Each jaw of a gripper is watched by an 8 mm inductive switch, whose height must be set and then held. Datum: the flat seat on the housing, 76.5 mm from the gripper's axis.

- Switch axis: 5 mm out from the seat, parallel to the gripper's axis.
- Housing threads: two M3, one above the other, 7.5 mm apart and 6.3 mm to one side of the switch axis, 6.5 mm deep.
- Groove in the seat: 6.9 mm wide and 1 mm deep, behind the switch axis and along the bracket's whole height.
- Room: a recess 25 mm wide. From the middle between the threads it is free for 11 mm towards the jaws and 18 mm towards the robot. Nothing may stand more than 13.5 mm from the seat.
- The switch must be released and clamped from outside with one hexagon key, without loosening the bracket.
- Dust and knocks from chips; 1,500 a year.

A slit clamp holds a smooth or threaded switch at any height, and one screw works it. The block is 20 x 16 x 12 mm, milled from 7075-T6 and anodised black. At 12 mm it stays 1.5 mm inside the permitted depth.

The two fixing screws stand on one side of the 8 mm bore, and the 1 mm slit opens on the other. The clamp screw crosses the slit 6.3 mm from the bore's axis, so tightening it leaves the fixing alone. Its hole is clear in the outer half and M3 in the inner half, so no nut is needed.

All three heads sink into counterbores 3.3 mm deep, out of the way of chips. The bore leaves 1 mm of metal towards the seat. The groove lies behind this wall, so the seat does not back it up: the wall is the hinge on which the inner half turns as the clamp screw draws it outward. The edge at the slit stands 4.5 mm above the middle of the wall, so to take up 0.2 mm of play it turns by 0.2 / 4.5 = 0.044 rad. The wall thickens to both sides and bends like a 1 mm strip 3.3 mm long, to 71,000 x 0.5 x 0.044 / 3.3 = 470 N/mm². That is close to the 500 or so at which 7075-T6 yields, and the screw's pull adds to it, so on a loose switch the wall can take a slight set. It does not crack: its surface stretches by 0.5 x 0.044 / 3.3 = 0.7%, and the alloy breaks at 5% or more. Outer edges are rounded by 1 mm.

CAD program (FreeCAD, mm):

```python
"""Sensor bracket. Origin: the middle of its back; Z points outward and Y along the switch."""

import FreeCAD as App
import Part
from FreeCAD import Vector

SENSOR_R = 81.5
SENSOR_D = 8
RECESS_R = 76.5
BRACKET_T = 12
BRACKET_W = 20
BRACKET_H = 16
BRACKET_ROUND = 1
BRACKET_CORNER = 1.2
BRACKET_SLIT = 1
BRACKET_CBORE_D = 5.8
BRACKET_CBORE = 3.3
FIXING_AT, CLAMP_AT = ((-6.3, -3.75), (-6.3, 3.75)), (6.3, 0)
CLEAR = {3: 3.4, 6: 6.6, 10: 11}

axis_z = SENSOR_R - RECESS_R

bracket = Part.makeBox(BRACKET_W, BRACKET_H, BRACKET_T, Vector(-BRACKET_W / 2, -BRACKET_H / 2, 0))
corners = [e for e in bracket.Edges if abs(e.CenterOfMass.z - BRACKET_T / 2) < 0.01]
bracket = bracket.makeFillet(BRACKET_CORNER, corners)
rim = [e for e in bracket.Edges if e.CenterOfMass.z > BRACKET_T - 0.01]
bracket = bracket.makeFillet(BRACKET_ROUND, rim)

for x, y in (*FIXING_AT, CLAMP_AT):
    bottom = axis_z if (x, y) == CLAMP_AT else 0
    hole = Part.makeCylinder(CLEAR[3] / 2, BRACKET_T - bottom, Vector(x, y, bottom))
    cbore = Part.makeCylinder(BRACKET_CBORE_D / 2, BRACKET_CBORE, Vector(x, y, BRACKET_T - BRACKET_CBORE))
    bracket = bracket.cut(hole).cut(cbore)
bracket = bracket.cut(Part.makeCylinder(3 / 2, BRACKET_T, Vector(*CLAMP_AT, 0)))

# slit clamp for an M8 inductive switch to IEC 60947-5-2
bore = Part.makeCylinder(SENSOR_D / 2, 2 * BRACKET_H, Vector(0, -BRACKET_H, axis_z), Vector(0, 1, 0))
slit = Part.makeBox(BRACKET_W, 2 * BRACKET_H, BRACKET_SLIT, Vector(0, -BRACKET_H, axis_z - BRACKET_SLIT / 2))
bracket = bracket.cut(bore.fuse(slit))

result = bracket.removeSplitter()
Part.show(result)
```
